A camera hangs under the stick of a small robot excavator and watches the bucket. This part carries it. Datum: the flat underside of the stick, midway between its rear pair of screw holes; x runs toward the bucket.

- Stick: 20 mm wide, with M2 threads at x = 0 and x = 43 mm, 4.5 mm to either side.
- Camera: a case 38 mm square and 20 mm deep, looking along x, parallel to the stick. It has a hole for a 2.9 mm thread-forming screw in the middle of each side, 7 mm behind its front.
- On the case's upper face a 3 mm peg, 2.5 mm high, stands 8 mm behind those side holes.
- A lead leaves the middle of the back.
- The view must return unchanged when a camera is replaced, and must not drift as the stick is knocked about.
- Light load, constant shaking, sand.
- Ten a year.

Two side screws alone would let the camera nod about their axis, and the learned view would drift. So the case's upper face rests on a flat saddle, 16 mm long and 12 mm wide, and its peg enters a 3.2 mm hole there. A new camera finds the same aim without adjustment.

The base is a 3 mm plate under the stick, held by four M2 screws. It widens from 20 to 44 mm where two 3 mm cheeks come down beside the 38 mm case. The cheeks taper toward the side screws, 19 mm ahead of the rear holes and 25 mm below the stick. Both pairs of M2 heads then lie clear of the case, one behind it and one ahead. Back and front are open for lead and lens.

Plate, cheeks and saddle are one piece of printed nylon, which bends in a knock and needs no mould for ten a year.

The model, in CadQuery:

```python
"""Stick cradle. The stick's underside is y = 0, with y up and z across; the datum between the rear screw holes lies at x = 45."""

import math
import cadquery as cq

LEAD = 0.3
CLEAR = {2: 2.4, 2.5: 2.9, 3: 3.4, 4: 4.5}  # ISO 273 medium
STICK_HALF = 10
CAMERA_W = 38
STICK_CAMERA = (64, -25)
CRADLE_T = 3
PEG_BEHIND = 8
PEG_L = 2.5
PEG_HOLE = 3.2
SADDLE = (-12, 4)
SADDLE_HALF = 6
STICK_MOUNT_SCREWS = [(x, z) for x in (45, 88) for z in (-4.5, 4.5)]


def polar(radius, angle, centre=(0, 0)):
    return centre[0] + radius * math.cos(math.radians(angle)), centre[1] + radius * math.sin(math.radians(angle))


def heading(a, b):
    return math.degrees(math.atan2(b[1] - a[1], b[0] - a[0]))


def tangent(a, b):
    """Outward direction of the line that runs anticlockwise from circle a to circle b."""
    return heading(a, b) - math.degrees(math.acos((a[2] - b[2]) / math.dist(a[:2], b[:2])))


def wrap(circles, plane):
    """Arcs and tangents anticlockwise round circles (x, y, r)."""
    pairs = list(zip(circles, circles[1:] + circles[:1]))
    sketch = plane
    for k, (a, b) in enumerate(pairs):
        come, go = tangent(*pairs[k - 1]), tangent(a, b)
        turn = (go - come) % 360
        start = polar(a[2], come, a)
        sketch = sketch.lineTo(*start) if k else sketch.moveTo(*start)
        sketch = sketch.threePointArc(polar(a[2], come + turn / 2, a), polar(a[2], go, a))
    return sketch.close()


x, y = STICK_CAMERA
half = CAMERA_W / 2 + CRADLE_T
saddle_y = y + CAMERA_W / 2
plan = [(x - 24, STICK_HALF), (x - 13, half), (x + 12, half), (x + 29, STICK_HALF)]

part = cq.Workplane("XZ").polyline(plan + [(a, -b) for a, b in plan[::-1]]).close().extrude(CRADLE_T)
for face in (-half, half - CRADLE_T):
    cheek = wrap([(x + 9, -1.5, 1), (x - 11, -1.5, 1), (x, y, 5)], cq.Workplane("XY", origin=(0, 0, face)))
    part = part.union(cheek.extrude(CRADLE_T))

# a saddle sets the tilt
saddle = cq.Workplane("XY", origin=(x + SADDLE[0], saddle_y, -SADDLE_HALF)).box(
    SADDLE[1] - SADDLE[0], -saddle_y, 2 * SADDLE_HALF, centered=False
)
part = part.union(saddle)

part = (
    part.copyWorkplane(cq.Workplane("XZ", origin=(0, saddle_y, 0)))
    .pushPoints([(x - PEG_BEHIND, 0)])
    .cskHole(PEG_HOLE, PEG_HOLE + 2 * LEAD, 90, PEG_L + 0.5)
)
part = (
    part.copyWorkplane(cq.Workplane("XY", origin=(0, 0, half)))
    .pushPoints([(x, y)])
    .hole(CLEAR[3], 2 * half)
)
part = (
    part.copyWorkplane(cq.Workplane("XZ", origin=(0, -CRADLE_T, 0)))
    .pushPoints(STICK_MOUNT_SCREWS)
    .hole(CLEAR[2], CRADLE_T)
)

result = part
```
